A machine cabinet stands on six legs of 40 mm square steel tube. Along each long side, two members tie the legs together near the floor.

- Each member fills the 1,190 mm between the faces of two legs.
- Its top face lies 125 mm above the floor. An upright, 40 mm square, can stand on its middle and brings down up to 1 kN from the machine deck.
- A sheet steel floor with a 25 mm flange is joined to its inner side.
- At least 70 mm must stay free beneath it.
- The cabinet is never taken apart; indoor use.
- 40 are needed a year.

The job is a straight beam between two legs, joined for good, so I take S235 square tube, sawn to 1,190 mm and welded in. At 40 x 40 mm it is flush with the legs on both sides, seats the upright on the 32 mm flat between its rounded edges, covers the floor's 25 mm flange and leaves 85 mm beneath.

The wall is 3 mm. With 1 kN at the middle and the ends taken as free to turn, the moment is 1,000 x 1.19 / 4 = 298 N m. The section modulus is about 4,900 mm³, so the stress is 61 MPa, a quarter of the yield strength. The sag would be 1.7 mm, and less with welded ends.

The ends are square and there are no holes: uprights and floor are welded on, so one cut length serves all four places. The outer corners have the tube's 4 mm radius.

The part in CadQuery (millimetres):

```python
"""Bottom tube, drawn standing along z with one sawn end on z = 0; in the cabinet it lies level."""

import cadquery as cq

LENGTH = 2500
TUBE, TUBE_WALL, TUBE_CORNER = 40, 3, 4
EDGE_X = (LENGTH - TUBE) / 2
SPAN_X = EDGE_X - TUBE


def slab(wide, deep, long, radius):
    return cq.Workplane("XY").rect(wide, deep).extrude(long).edges("|Z").fillet(radius)


def tube(long, wide=TUBE, deep=TUBE, wall=TUBE_WALL, corner=TUBE_CORNER):
    inside = slab(wide - 2 * wall, deep - 2 * wall, long, corner - wall)
    return slab(wide, deep, long, corner).cut(inside)


result = tube(SPAN_X)
```
